Soft end of a small robot's hand. With it the robot pushes and steadies objects, and catches itself when it falls.

- It is held between two flat metal bars, 19.6 mm apart inside and 1.2 mm thick. Each bar is 16 mm wide.
- From the bars' tips, at least 25 mm of pad must stick out. Behind the tips, 40 mm between the bars is free.
- The hand may touch things at any angle, so there must be no hard or sharp edge in front.
- Loads: a 100 g payload, and in a fall the robot's weight of 19 N on one hand.
- It must not mark furniture or floors.
- Two are needed a year.

The hand meets things at any angle, so the pad is a round disc, 32 mm across and 24 mm thick, with 8 mm radii on both edges. Rubber grips and doesn't scratch, but a grade filled with carbon black can leave dark streaks on floors and furniture, so the pad needs a non-marking grade without it. Sheet can't give these radii, so the pad is pressed in a simple two-plate mould. The mould parts through the middle of the disc, and both rounded sides open away from that plane.

A tenon of 19.6 × 16 mm fills the space between the bars. It is 20 mm long, which gives each bar 13 × 20 = 260 mm² to be glued to, between corners of 1.5 mm radius. The disc is cut flat 12 mm from its middle, where the bars' tips land, so the tips take part of a push and the glue isn't alone in shear. From there the pad reaches 12 + 16 = 28 mm forward.

CAD program (CadQuery, mm):

```python
"""Hand pad. Origin: the middle of the round pad; its tenon points to +Z, between the hand bars."""

import cadquery as cq

ARM_SHEET = 1.2
HAND_W = 16
HAND_SPAN = 22
HAND_END = 96
PAD_D, PAD_THICK, PAD_EDGE, PAD_TENON, HAND_TIP = 32, 24, 8, 20, 124

shoulder = HAND_TIP - PAD_D / 2 - HAND_END
above = cq.Workplane("XY", origin=(0, 0, shoulder)).box(
    2 * PAD_D, 2 * PAD_D, PAD_D, centered=(True, True, False)
)
tenon = (
    cq.Workplane("XY", origin=(0, 0, shoulder - 4))
    .rect(HAND_SPAN - 2 * ARM_SHEET, HAND_W)
    .extrude(PAD_TENON + 4)
    .edges("|Z")
    .fillet(1.5)
)
pad = (
    cq.Workplane("YZ")
    .circle(PAD_D / 2)
    .extrude(PAD_THICK / 2, both=True)
    .edges("%CIRCLE")
    .fillet(PAD_EDGE)
    .cut(above)
    .union(tenon)
)

result = pad
```
